This body is half of a swivel scaffold coupler: it seats a 48.3 mm tube, axis 36.15 mm above its turning face, and turns on a 16 mm pin whose heads (up to 22 mm across and 4 mm high) must clear the tube. From the pin's axis and that face, a 10 mm rivet lies 34 mm to one side and 29 mm up, through jaw cheeks 13 mm apart whose heels, reaching 13.3 mm from the rivet, must stop the jaw about 75 degrees open; opposite, an M14 bolt leans outward 10 to 38.5 degrees about a point 26 mm out and 5.5 mm up, and its 22 x 13.5 mm head, with ball shoulders of 16 mm radius, may neither spin nor drop out. Bolt, tube and rivet load it with 18, 33 and 17 kN, the pin with 14 kN; we need a million a year for outdoor use, and our presses can't pierce forgings.

A million a year with this many seats in one body calls for a drop forging, in S355, galvanized against the weather. The dies close along the pin's axis, so the 34 mm turning boss, the tube seat, the lug and the bolt's pocket all draw.

The seat's lowest line is 12 mm above the turning face. A recess down to 7 mm leaves the 4 mm head 1 mm below the tube. The lug tapers 3 degrees a side to 11.4 mm at the rivet, which gives 0.8 mm of air to each cheek. Shoulders beside it catch the heels.

The bolt's pocket opens at the back and has a ball-shaped roof and walls about 5 mm thick. It is about 23 mm wide at the head, too narrow for the head to spin. A window 14.6 mm wide lets the thread through, drilled and broached since it can't be pierced. The head bears beside it on about (22 − 14.6) × 13.5 = 100 mm², at 180 MPa. Once the bolt is in, a keeper is staked out of each side wall behind the head, which unhardened steel allows.

The model, in FreeCAD:

```python
"""Saddle. With the bolt in place, a keeper is staked behind each end of its head."""

import FreeCAD as App
import Part
from FreeCAD import Vector
from math import acos, cos, degrees, radians, sin, tan

TUBE_R = 48.3 / 2  # seat and jaw fit scaffold tube to EN 39
DRAFT, LEAST_DRAFT, HINGE_DRAFT = 7, 5, 3
EDGE_R, ROOT_R, CORNER_R = 1.5, 2, 3
SEAT_Z = 12
TUBE_Z = SEAT_Z + TUBE_R
BOSS_D, BOSS_DRAFT = 34, 15
PLATE_L, PLATE_W, PLATE_Z = 43, 38.5, 4.5
SADDLE_L, FLANGE_W, LEDGE_W, LIP = 94, 35.5, 29, 0.7
BACK_Z, PARTING_Z, FLANGE_TOP = 7, 9, 11
BODY_TOP, HOUSING_SLOPE, HOUSING_R, HORN_X, HORN_R = 27.5, 16, 5, 24.8, 1.6
HINGE_X, HINGE_Z = 34, 29
SHOULDER_X, SHOULDER_R = 33, 11.5
LUG_R, LUG_SLOPE, LUG_W = 10, 20, 13.5
RECESS_D, RECESS_Z = 24, 7  # for the pivot's head
BALL_X, BALL_Z, BALL_R = -26, 5.5, 16  # the T-head's shoulders and their seats lie on this ball, and the bolt swings about its centre
POCKET_W, POCKET_R, POCKET_ROOM, POCKET_PLAY = 24.7, 14.5, 0.6, 0.05
OPENING_W, WAIST_Z, SILL_Z, WEB = 15.5, 14, 19.5, 2.5  # the web stays in the window until that is drilled and broached
WINDOW_X, WINDOW_L, WINDOW_W = -31, 19.5, 14.6
KEEPER_X, KEEPER_Z, KEEPER_R, KEEPER_L, DENT_L, DENT_W = -28, 9.7, 2.5, 3, 5, 2  # staked out of the pocket's walls behind the T-head
LEAN_IN = 10
LEAN_OUT = 38.5
SHANK_D = 12.5  # the wire that the thread is rolled on: 0.2 under the basic pitch diameter, which leaves room for both zinc coats
HEAD_W = 13.5
RIVET_HOLE = 10.5
PIN_HOLE = 16.5

ACROSS = Vector(0, -2 * PLATE_W, 0)


def polar(r, angle, x=0, y=0):
    """The point at a distance and angle from (x, y)."""
    return x + r * cos(radians(angle)), y + r * sin(radians(angle))


def slope(height, angle):
    return height * tan(radians(angle))


def prism(points, travel):
    """Extrudes the polygon through the points."""
    return Part.Face(Part.makePolygon(points + points[:1])).extrude(travel)


def side_profile(corners):
    """A polygon in side view, extruded across the saddle."""
    return prism([Vector(x, PLATE_W, z) for x, z in corners], ACROSS)


def arched_face(arc, corners, y=PLATE_W):
    """A face in side view, bounded by an arc through three points and by lines from its end, through the corners, to its start."""
    bow = Part.Arc(*[Vector(x, y, z) for x, z in arc]).toShape()
    lines = Part.makePolygon([Vector(x, y, z) for x, z in (arc[2], *corners, arc[0])])
    return Part.Face(Part.Wire([bow, lines]))


def rod(x, z, radius):
    """A cylinder across the saddle."""
    cylinder = Part.makeCylinder(radius, 2 * PLATE_W)
    cylinder.Placement = App.Placement(Vector(x, PLATE_W, z), App.Rotation(Vector(1, 0, 0), 90))
    return cylinder


def is_parallel(edge, direction):
    return isinstance(edge.Curve, Part.Line) and abs(edge.Curve.Direction.dot(direction)) > 0.9999


def runs_across(edge):
    return is_parallel(edge, Vector(0, 1, 0))


def upper_edges(shape):
    """All edges but those around the bottom."""
    bottom = min(edge.CenterOfMass.z for edge in shape.Edges)
    return [edge for edge in shape.Edges if edge.CenterOfMass.z > bottom + 1e-4]


def round_corners(profile, *corners):
    """Rounds the corners of an extruded side profile, each given as (a point near it, radius)."""
    for (x, z), radius in corners:
        point = Vector(x, 0, z)
        edges = [edge for edge in profile.Edges if runs_across(edge)]
        nearest = min(edges, key=lambda edge: (edge.CenterOfMass - point).Length)
        profile = profile.makeFillet(radius, [nearest])
    return profile


def drafted(profile, width, z, angle):
    """Trims an extruded side profile to its width at height z, with drafted sides."""
    reach = SADDLE_L / 2
    low, high = width / 2 + slope(reach, angle), width / 2 - slope(reach, angle)
    corners = [(-low, -reach), (low, -reach), (high, reach), (-high, reach)]
    sides = prism([Vector(-SADDLE_L, y, z + dz) for y, dz in corners], Vector(2 * SADDLE_L, 0, 0))
    return profile.common(sides)


def crossing(shape, *parts):
    """The edges of a shape along which the surfaces of the parts cross."""
    skins = [part.Shells[0] for part in parts]

    def on_all(edge):
        middle = Part.Vertex(edge.discretize(3)[1])
        return all(middle.distToShape(skin)[0] < 0.005 for skin in skins)

    return [edge for edge in shape.Edges if not edge.Degenerated and on_all(edge)]


def pad(x0, x1, width, bottom):
    """A plate across the saddle's parting, drafted toward both dies."""
    rim = [(slope(abs(z - PARTING_Z), DRAFT), z) for z in (bottom, PARTING_Z, FLANGE_TOP)]
    left, right, side = x0 + CORNER_R, x1 - CORNER_R, width / 2 - CORNER_R

    lengthwise = prism(
        [Vector(x0 + inset, -side, z) for inset, z in rim]
        + [Vector(x1 - inset, -side, z) for inset, z in reversed(rim)],
        Vector(0, 2 * side, 0),
    )
    crosswise = prism(
        [Vector(left, inset - width / 2, z) for inset, z in rim]
        + [Vector(left, width / 2 - inset, z) for inset, z in reversed(rim)],
        Vector(right - left, 0, 0),
    )

    points = [Vector(0, 0, bottom)]
    points += [Vector(CORNER_R - inset, 0, z) for inset, z in rim]
    points += [Vector(0, 0, FLANGE_TOP), Vector(0, 0, bottom)]
    corner = Part.Face(Part.makePolygon(points)).revolve(Vector(0, 0, 0), Vector(0, 0, 1), 90)
    corners = [
        corner.rotated(Vector(0, 0, 0), Vector(0, 0, 1), angle).translated(Vector(x, y, 0))
        for x, y, angle in ((right, side, 0), (left, side, 90), (left, -side, 180), (right, -side, 270))
    ]

    plate = lengthwise.multiFuse([crosswise] + corners).removeSplitter()
    edges = [edge for edge in plate.Edges if round(edge.CenterOfMass.z, 3) in (bottom, FLANGE_TOP)]
    return plate.makeFillet(EDGE_R, edges)


def block(profile, width, angle):
    """A side profile that stands on the saddle's parting, with drafted sides and rounded edges."""
    solid = drafted(profile, width, PARTING_Z, angle)
    return solid.makeFillet(EDGE_R, [edge for edge in upper_edges(solid) if not runs_across(edge)])


def cup(radius, z, height, angle):
    """A round solid that widens upward from a rounded bottom edge."""
    cone = Part.makeCone(radius, radius + slope(height, angle), height, Vector(0, 0, z))
    return cone.makeFillet(EDGE_R, [min(cone.Edges, key=lambda edge: edge.CenterOfMass.z)])


def bolt_pocket():
    """Sunk from the back. The T-head turns in its ball-shaped roof, and its side walls keep the bolt from spinning at every lean."""
    inner = LEAN_IN + degrees(acos((HEAD_W / 2 + POCKET_ROOM) / POCKET_R))
    outer = 180 - DRAFT
    roof = [polar(POCKET_R, angle) for angle in (inner, (inner + outer) / 2, outer)]
    foot = polar(POCKET_R, 270 - DRAFT, *roof[2])
    inner_foot = (roof[0][0] + slope(roof[0][1] - foot[1], LEAN_IN), foot[1])
    pocket = arched_face(roof, [foot, inner_foot]).extrude(ACROSS)

    ball_r = BALL_R + POCKET_PLAY
    ball = polar(ball_r, DRAFT)
    ball_foot = polar(BALL_R, DRAFT - 90, *ball)
    dome = [ball, polar(ball_r, (DRAFT + 90) / 2), (0, ball_r)]
    turned = arched_face(dome, [(0, ball_foot[1]), ball_foot], y=0).revolve(Vector(0, 0, 0), Vector(0, 0, 1), 360)

    pocket = drafted(pocket, POCKET_W, 0, LEAST_DRAFT).common(turned)
    return pocket.makeFillet(EDGE_R, upper_edges(pocket)).translated(Vector(BALL_X, 0, BALL_Z))


def bolt_opening():
    """Sunk from the top, down to the web. The shank swings in it, and its outer wall is the bolt's stop."""
    foot = polar(SHANK_D / 2 + POCKET_PLAY, 180 + LEAN_OUT, BALL_X, BALL_Z)
    top = polar(BODY_TOP + SEAT_Z, 90 + LEAN_OUT, *foot)
    opening = side_profile([foot, (BALL_X, SILL_Z), (0, SILL_Z), (0, top[1]), top])
    opening = opening.cut(rod(BALL_X, BALL_Z, POCKET_R + WEB))
    opening = drafted(opening, OPENING_W, WAIST_Z, -LEAST_DRAFT)
    return opening.makeFillet(EDGE_R, [edge for edge in opening.Edges if not runs_across(edge)])


def saddle_body():
    end, rise = SADDLE_L / 2, BODY_TOP - PARTING_Z

    # bolt housing, tube seat and horn
    roof, horn = (LIP - end + slope(rise, HOUSING_SLOPE), BODY_TOP), (HORN_X - slope(rise, DRAFT), BODY_TOP)
    body = side_profile([(LIP - end, PARTING_Z), (HORN_X, PARTING_Z), horn, roof])
    body = body.cut(rod(0, TUBE_Z, TUBE_R))
    body = round_corners(body, (horn, HORN_R), ((-TUBE_R, BODY_TOP), CORNER_R), (roof, HOUSING_R))

    # lies under the jaw's cheeks, on both sides of the lug
    step = polar(SHOULDER_R, 90 + DRAFT, SHOULDER_X, PARTING_Z)
    shoulder = side_profile([(PLATE_L / 2, PARTING_Z), (SHOULDER_X, PARTING_Z), step, (PLATE_L / 2, step[1])])
    shoulder = shoulder.cut(rod(HINGE_X, HINGE_Z, SHOULDER_R))
    shoulder = round_corners(shoulder, (step, ROOT_R), ((HORN_X, step[1]), ROOT_R))

    angles = (DRAFT, (DRAFT + 180 - LUG_SLOPE) / 2, 180 - LUG_SLOPE)
    eye = [polar(LUG_R, angle, HINGE_X, HINGE_Z) for angle in angles]
    back, front = [(x + slope(z - PARTING_Z, a), PARTING_Z) for (x, z), a in ((eye[0], DRAFT), (eye[2], -LUG_SLOPE))]
    lug = block(arched_face(eye, [front, back]).extrude(ACROSS), LUG_W, HINGE_DRAFT)

    saddle = cup(BOSS_D / 2, 0, PLATE_Z + EDGE_R, BOSS_DRAFT)
    for part in (
        pad(-PLATE_L / 2, PLATE_L / 2, PLATE_W, PLATE_Z),
        pad(-end, HORN_X + LIP, FLANGE_W, BACK_Z),
        pad(0, end + LIP, LEDGE_W, BACK_Z),
        block(body, FLANGE_W - 2 * LIP, LEAST_DRAFT),
        block(shoulder, LEDGE_W - 2 * LIP, DRAFT),
    ):
        saddle = saddle.fuse(part).removeSplitter()
    joined = saddle.fuse(lug).removeSplitter()
    saddle = joined.makeFillet(ROOT_R, crossing(joined, lug, saddle))

    recess = cup(RECESS_D / 2, RECESS_Z, SEAT_Z, DRAFT)
    saddle = saddle.cut(recess)

    opening = bolt_opening()
    opened = saddle.cut(opening)
    return opened.makeFillet(LIP, crossing(opened, opening, saddle))


def saddle_blank():
    window = Part.makeBox(WINDOW_L, WINDOW_W, BODY_TOP, Vector(WINDOW_X - WINDOW_L / 2, -WINDOW_W / 2, 0))
    window = window.makeFillet(ROOT_R, [edge for edge in window.Edges if is_parallel(edge, Vector(0, 0, 1))])
    return (
        saddle_body()
        .cut(bolt_pocket())
        .cut(window)
        .cut(Part.makeCylinder(PIN_HOLE / 2, SEAT_Z))
        .cut(rod(HINGE_X, HINGE_Z, RIVET_HOLE / 2))
    )


saddle = saddle_blank()
for side in (1, -1):
    wall = side * POCKET_W / 2
    arc = [(KEEPER_X + KEEPER_R, KEEPER_Z), (KEEPER_X, KEEPER_Z + KEEPER_R), (KEEPER_X - KEEPER_R, KEEPER_Z)]
    keeper = arched_face(arc, [], y=wall + KEEPER_L).extrude(Vector(0, -2 * KEEPER_L, 0))
    dent = Part.makeBox(DENT_L, 2 * DENT_W, KEEPER_Z, Vector(KEEPER_X - DENT_L / 2, wall - DENT_W, 0))
    saddle = saddle.fuse(keeper).cut(dent).removeSplitter()

result = saddle
Part.show(result)
```
